- Upper half of the housing round a throwing wheel in a dog ball launcher. It also carries the wheel's outer bearing.
- Measured from the wheel's centre, in mm: z runs along the axis toward this part, x away from the ball.
- Bearing: held in a soft sleeve, 15.3 across at z 14.5 and narrowing by 1° a side upward, with three lugs about 3.7 wide at 120°. The sleeve lies from z 14.5 to 22 and must not turn.
- Load: 26 N on the bearing in +x, at each throw.
- Wheel: radius 31.3, width 25, up to 5,800 rpm.
- Motor bracket: meets at z 0. Two bosses at (−11, ±38.4) have conical seats, 5.1 across and 1.2 deep, over holes for 2.9 mm tapping screws.
- Ball duct: flat face at x −19, with bosses for the same screws at y ±15.5, z 22.5.
- Damp and gritty. Two per launcher, 100,000 a year.

The bearing's seat has to stay in line with the motor below, so location comes first. Two spigots, 5 mm across and 1 mm high, drop into the bracket's conical seats, and the screws pass through them. Two lugs, 2.4 mm thick, tie the cover to the duct, near the height of the bearing.

The seat is a pocket in the sleeve's own outline, 15 mm across, so it presses the sleeve by 0.15 mm a side, and its three recesses stop it from turning. Its wall is 1.6 mm.

The 26 N would flex a plain 1.8 mm lid. Seven spokes run out from the seat and meet two ring ribs, all 2.4 mm high, and lead the load to the rim of the cup.

Inside, the cup has a radius of 33.3 mm at its open edge and narrows by 1° toward the lid, which leaves the wheel 1.8 mm of air round its upper edge. It is an ABS injection moulding: the core forms cup and seat together, which keeps them concentric.

The model, in build123d:

```python
"""Wheel cover."""

from functools import cache
from math import cos, radians, sin, tan
from build123d import *

THIN = 1.8  # inner housings
RIB = 1.2
DRAFT = 1  # degrees
RIB_DRAFT = 0.6  # degrees
BOSS = 6.2
CLEAR = 3.3
WHEEL_X = 50
SLEEVE_D = 15
SLEEVE_TOP = 22
SLEEVE_LUGS = 3
POD_R, POD_HALF, POD_FACE = 33.3, 14.5, 31  # inside of the wheel housing, and its face on the channel
POD_OUT = POD_HALF + THIN
POD_SCREWS = [(-11, -38.4), (-11, 38.4)]
POD_EAR, SPIGOT_H = 2, 1
LUG_UP = 22.5
LUG_T = 2.4
COVER_LUG_Y = 15.5


def post(d, z0, z1, draft=DRAFT):
    """A round boss or hole, d across at z0, that narrows toward z1."""
    on, long = Plane((0, 0, z0), x_dir=(-1, 0, 0), z_dir=(0, 0, z1 - z0)), abs(z1 - z0)
    return Solid.make_cone(d / 2, d / 2 - long * tan(radians(draft)), long, on) if draft else Solid.make_cylinder(d / 2, long, on)


def slab(w, h, z0, z1, r=0, draft=DRAFT):
    """A block or pocket, w by h at z0 with corners of radius r, that narrows toward z1."""
    less = abs(z1 - z0) * tan(radians(draft))
    with BuildPart() as block:
        for z, inset in ((z0, 0), (z1, less)):
            with BuildSketch(Plane.XY.offset(z)):
                RectangleRounded(w - 2 * inset, h - 2 * inset, r - inset) if r else Rectangle(w - 2 * inset, h - 2 * inset)
        loft(ruled=True)
    return block.part


def rib(a, b, z, high_a, high_b=None, t=RIB):
    """A rib from a to b with its root at z; a negative height hangs."""
    way = (Vector(*b[:2]) - Vector(*a[:2])).normalized()
    side, ends = Vector(-way.Y, way.X), []
    for at, high in ((a, high_a), (b, high_a if high_b is None else high_b)):
        root, tip = Vector(*at[:2], z), t / 2 - abs(high) * tan(radians(RIB_DRAFT))
        ends.append(Wire.make_polygon([root - side * t / 2, root + side * t / 2, root + side * tip + Vector(0, 0, high), root - side * tip + Vector(0, 0, high)]))
    return Solid.make_loft(ends, ruled=True)


def polar(r, angle):
    return r * cos(radians(angle)), r * sin(radians(angle))


def pod_shape(r, z1):
    """Half a wheel housing's outline, round outside and square toward the channel, narrowing from the parting to z1."""
    with BuildPart() as shape:
        for z, radius in ((0, r), (z1, r - abs(z1) * tan(radians(DRAFT)))):
            with BuildSketch(Plane.XY.offset(z)):
                with BuildLine():
                    Polyline((0, radius), (-25, radius), (-25, -radius), (0, -radius))
                    ThreePointArc((0, -radius), (radius, 0), (0, radius))
                make_face()
        loft(ruled=True)
    return shape.part


def lug_holes(way, lug_y):
    with BuildPart() as holes:
        with Locations(Plane.YZ.offset(POD_FACE - WHEEL_X)):
            with Locations((-lug_y, way * LUG_UP), (lug_y, way * LUG_UP)):
                add(post(CLEAR, -1, LUG_T + 0.5, 0))
    return holes.part


def pod_half(way, lug_y, boss_high):
    """What cover and bracket share: the cup, two lugs for the channel and two bosses for each other."""
    face = POD_FACE - WHEEL_X
    with BuildPart() as half:
        add(pod_shape(POD_R + THIN, way * POD_OUT))
        for x, y in POD_SCREWS:
            with Locations((x, y - 1 if y > 0 else y + 1)):
                add(slab(BOSS + 0.4, BOSS + 2.4, 0, way * boss_high, BOSS / 2))
        with Locations((face, -lug_y), (face, lug_y)):
            add(slab(2 * LUG_T, 8, way * LUG_UP, way * (LUG_UP + 4.2), draft=RIB_DRAFT))
            add(slab(2 * LUG_T, 8, way * LUG_UP, way * POD_HALF, draft=-RIB_DRAFT))
        add(pod_shape(POD_R, way * POD_HALF), mode=Mode.SUBTRACT)
        split(bisect_by=Plane.YZ.offset(face))
        add(lug_holes(way, lug_y), mode=Mode.SUBTRACT)
    return half.part


def sleeve_shape(grow, z0, z1):
    """The sleeve's outline with its lugs, grown by a wall."""
    with BuildPart() as shape:
        add(post(SLEEVE_D + 2 * grow, z0, z1))
        with PolarLocations(SLEEVE_D / 2, SLEEVE_LUGS):
            add(slab(3.4 + 2 * grow, 3.4 + 2 * grow, z0, z1))
    return shape.part


@cache
def make_wheel_cover():
    with BuildPart() as cover:
        add(pod_half(1, COVER_LUG_Y, POD_EAR))
        with BuildPart():  # ring ribs and spokes
            for r in (POD_R - 3, 20):
                add(post(2 * r + RIB, POD_OUT, POD_OUT + 2.4))
                add(post(2 * r - RIB, POD_OUT, POD_OUT + 2.4, -DRAFT), mode=Mode.SUBTRACT)
            for angle in range(-120, 121, 40):
                add(rib(polar(8, angle), polar(POD_R - 3, angle), POD_OUT, 2.4))
            split(bisect_by=Plane.YZ.offset(POD_FACE - WHEEL_X + LUG_T + 0.6))
        add(sleeve_shape(1.6, POD_HALF, SLEEVE_TOP + 1.6))
        add(sleeve_shape(0, POD_HALF, SLEEVE_TOP), mode=Mode.SUBTRACT)
        with Locations(*POD_SCREWS):
            add(post(5, 0, -SPIGOT_H, 10))  # spigots that set the cover to the bracket
            add(post(CLEAR - 0.1, -SPIGOT_H, POD_EAR, 0), mode=Mode.SUBTRACT)
    return cover.part


result = make_wheel_cover()
```
